Each terminal of a sealed battery cell needs a gasket that keeps electrolyte in and air out for life, and also keeps the terminal from touching the lid.

Measure from the top face of the terminal plate, on the terminal's axis. The plate is 26 mm across. The lid's underside is 1.4 mm above it, within 0.1 mm, because a fixed stop sets the gap. A post 13.8 mm across passes through the lid's 15.6 mm hole. From above, a plastic insulator fills that hole down to 2.4 mm over the plate; below that, the hole's wall is yours to cover. A surrounding plastic shelf leaves an opening of 22 mm.

Temperature is -40 to 70 °C, with carbonate electrolyte on the inside. Pressure may reach 1.2 MPa once. The cell has two terminals, which makes 2,000,000 gaskets a year.

A fixed gap of 1.4 mm with 0.1 mm of error calls for a thick, soft gasket. At 2.0 mm free thickness it is squeezed 30%, and 25 to 35% over the error. A 1 mm gasket in a gap made for it would vary twice as much.

The ring fits the post at 13.8 mm and is 19 mm across, so 1.7 mm of its width is squeezed under the lid. The rubber pushed aside has 1.5 mm all round before it meets the shelf.

A neck rises to 2.4 mm and lines the lower half of the lid's hole with 0.9 mm of rubber, up to the plastic insulator. No bare metal faces the post.

It is compression-moulded in FKM, parted at the edge of the lower face to keep flash off the sealing faces. Swelling in the electrolyte and tightness at -40 °C must be tested, as FKM stiffens in the cold.

The model, in CadQuery:

```python
"""Seal ring. At its free thickness; the neck lines the lid's hole."""

import cadquery as cq

LID_HOLE = 15.6
BOSS_D = 13.8
SEAL_D = 19
SEAL_T = 2
SEAL_GAP = 1.4
SEAL_NECK = 1

top = SEAL_GAP + SEAL_NECK

result = (
    cq.Workplane("XY")
    .circle(SEAL_D / 2)
    .circle(BOSS_D / 2)
    .extrude(SEAL_T)
    .union(cq.Workplane("XY").circle(LID_HOLE / 2).circle(BOSS_D / 2).extrude(top))
)
```
